This body joins a stepper motor to a screw's nut sleeve. Datum: screw axis; z from the sleeve end; y toward the back.

- Motor, up to 20.3 mm square: face z 30, pilot Ø14.96, M2 holes 2 deep on a 16 mm square. M2x10 screws are stocked.
- Sleeve Ø9.97; flange Ø11.6 bears at z 9.
- A Ø14 disc sweeps z 12.5–21.1.
- Front: scale plate 9.3x1.5 over a stop plate 6x1, whose lugs reach 5.5 mm from the axis; one M2x6 screw, z 4, whose tip also enters the sleeve by 0.8 mm and keys it.
- Back: sensors 4.5 wide at z 11.8 and 17.2 reach in to y 7.5; a vane 7.4 wide slides through them and needs guiding. Board screws M2 at (x,z) (5.5,14.5), (5.5,24.9); cover screws (−3,4), (6,4), (6,8). Board and cover overhang the motor.
- A Ø4 cable at x 1.5 is pressed down by the cover.

Torque 0.2 N·m. Indoors. 300 yearly.

Motor and screw must share one axis, so the Ø15 pilot bore and the Ø10 sleeve bore are cut in one set-up. I mill the body from 6061, 20 mm wide and 30 mm long, and anodize it with the fits masked.

A 9 mm wall carries the sleeve. Behind it the Ø15 bore gives the disc 0.5 mm all round.

The stocked screws decide the corners. Three are notched to leave 8.4 mm, so an M2 x 10 enters the motor by 1.6 mm and cannot bottom in 2 mm. The fourth corner stays solid for two cover screws.

The back face lies 10.4 mm from the axis, so that board and cover clear a 20.3 mm motor. A 7.6 mm window there admits the sensors and guides the vane. In front, a stepped recess holds the two plates. Its upper step is 0.05 mm deeper than the upper plate, so that this plate clamps the lower. Troughs 1 mm deep leave two ribs that bite the cable.

CAD program (build123d, mm):

```python
"""Actuator body."""

from build123d import *

M16 = 1.6
M2 = 2
M25 = 2.5
CLEAR = {M16: 1.8, M2: 2.2, M25: 2.9}
EDGE, POCKET_R = 0.3, 1.6
CLAMP_BORE = 10
SQUARE, SQUARE_R = 20, 1.3
FACE = SQUARE / 2
MOTOR_RELIEF = 0.4  # board and wiring cover clear a motor of 20.3 square
DECK = FACE + MOTOR_RELIEF  # the body's back face
BODY_W, BODY_L, NOTCH_L, NOTCH_AT, NOTCH_R = 52.5, 30, 21.6, 5.6, 2.6  # the motor's screws stop short of their holes' floors
NOSE_WALL = 9
SCALE_WIDTH = 9.6
SCALE_T = 1.5
SCALE_FROM = 1
SCALE_R = 2.6
SCALE_SCREW_Z = 4
SCALE_LIFT = 0.05  # off its recess, so that it clamps the stop plate
SIGHT_Z, SIGHT_DEPTH, WINDOW_Z, WINDOW_WIDTH = (8.5, 26), 3.5, (9.5, 24.5), 7.6  # the openings under scale and board
STOP_WIDTH = 6
STOP_T = 1
STOP_PLAY = 0.03
STOP_FROM = 1.7
STOP_SET = 0.2  # each way in its slot; half a lead suits any start of the thread
MOTOR_HOLE_AT = 8
PILOT_D = 15
MOTOR_HOLES = [(x * MOTOR_HOLE_AT, y * MOTOR_HOLE_AT) for x, y in ((1, -1), (-1, -1), (-1, 1), (1, 1))]
MOTOR_SCREWS = MOTOR_HOLES[:3]  # the body's fourth corner takes the wiring cover's screws
LID_SCREWS = [(-3, 56.5), (6, 56.5), (6, 60.5)]
LID_TAP_DEPTH = 4.4
BOARD_X = 1.5
BOARD_W = 62
BOARD_SCREWS = [(5.5, 67), (5.5, 77.4)]
CABLE_D = 4
CABLE_SQUEEZE, CABLE_RIBS_W, CABLE_RIB_T = 1, (56, 59.8), 1  # two ribs on the body bite the jacket


def rectangle(x0, y0, x1, y1, r):
    return [(x0, y0, r), (x1, y0, r), (x1, y1, r), (x0, y1, r)]


def symmetric(right_half):
    return right_half + [(-x, y, r) for x, y, r in reversed(right_half)]


BODY_OUTLINE = rectangle(-FACE, -FACE, FACE, DECK, SQUARE_R)
SENSOR_WINDOW = symmetric([(WINDOW_WIDTH / 2, z, POCKET_R) for z in WINDOW_Z])
SIGHT_WINDOW = symmetric([(STOP_WIDTH / 2 + STOP_PLAY, z, POCKET_R) for z in SIGHT_Z])
STOP_SEAT = symmetric([(STOP_WIDTH / 2 + STOP_PLAY, z, POCKET_R) for z in (STOP_FROM - STOP_SET, BODY_L / 2)])
CABLE_TROUGHS = [rectangle(BOARD_X - CABLE_D / 2, low + CABLE_RIB_T / 2 - BODY_W, BOARD_X + CABLE_D / 2, high - CABLE_RIB_T / 2 - BODY_W, 1.1)
                 for low, high in zip((BODY_W - CABLE_D, *CABLE_RIBS_W), (*CABLE_RIBS_W, BOARD_W + CABLE_D))]
SCALE_RECESS = symmetric([(SCALE_WIDTH / 2, SCALE_FROM, SCALE_R), (SCALE_WIDTH / 2, BODY_L + 2 * SCALE_R, SCALE_R)])


def outline(corners, plane=Plane.XY):
    """The sketch of an outline."""
    with BuildSketch() as sketch:
        Polygon(*[corner[:2] for corner in corners], align=None)
        for x, y, r in corners:
            if r:
                fillet(sketch.vertices().sort_by_distance((x, y, 0))[0], r)
    return plane * sketch.sketch


def facing(way, *points):
    """Places for holes in a face that looks that way."""
    return Locations(*[Plane(point, z_dir=way).location for point in points])


def rims(part, d):
    """The circular edges of one diameter."""
    return part.edges().filter_by(GeomType.CIRCLE).filter_by(lambda edge: abs(2 * edge.radius - d) < 0.001)


with BuildPart() as body:
    extrude(outline(BODY_OUTLINE), BODY_L)
    with Locations((0, 0, BODY_L)):
        CounterBoreHole(CLAMP_BORE / 2, PILOT_D / 2, BODY_L - NOSE_WALL)
    chamfer([rims(body, d).sort_by(Axis.Z)[-1] for d in (PILOT_D, CLAMP_BORE)], EDGE)
    with BuildSketch():
        with Locations(*[(x / MOTOR_HOLE_AT * FACE, y / MOTOR_HOLE_AT * FACE) for x, y in MOTOR_SCREWS]):
            RectangleRounded(2 * (FACE - NOTCH_AT), 2 * (FACE - NOTCH_AT), NOTCH_R)
    extrude(amount=NOTCH_L, mode=Mode.SUBTRACT)
    with Locations(*MOTOR_SCREWS):
        Hole(CLEAR[M2] / 2)
    extrude(outline(SCALE_RECESS, Plane.XZ.offset(FACE)), -SCALE_T - SCALE_LIFT, mode=Mode.SUBTRACT)
    extrude(outline(STOP_SEAT, Plane.XZ.offset(FACE)), -SCALE_T - STOP_T, mode=Mode.SUBTRACT)
    extrude(outline(SIGHT_WINDOW, Plane.XZ.offset(FACE)), -SIGHT_DEPTH, mode=Mode.SUBTRACT)
    extrude(outline(SENSOR_WINDOW, Plane.XZ), -DECK, mode=Mode.SUBTRACT)
    for trough in CABLE_TROUGHS:
        extrude(outline(trough, Plane.XZ.offset(-DECK)), CABLE_SQUEEZE, mode=Mode.SUBTRACT)
    with facing((0, -1, 0), (0, -FACE, SCALE_SCREW_Z)):
        Hole(M2 / 2, FACE)
    with facing((0, 1, 0), *[(x, DECK, w - BODY_W) for x, w in LID_SCREWS]):
        Hole(M2 / 2, LID_TAP_DEPTH)
    with facing((0, 1, 0), *[(x, DECK, w - BODY_W) for x, w in BOARD_SCREWS]):
        Hole(M2 / 2, FACE)

result = body.part
```
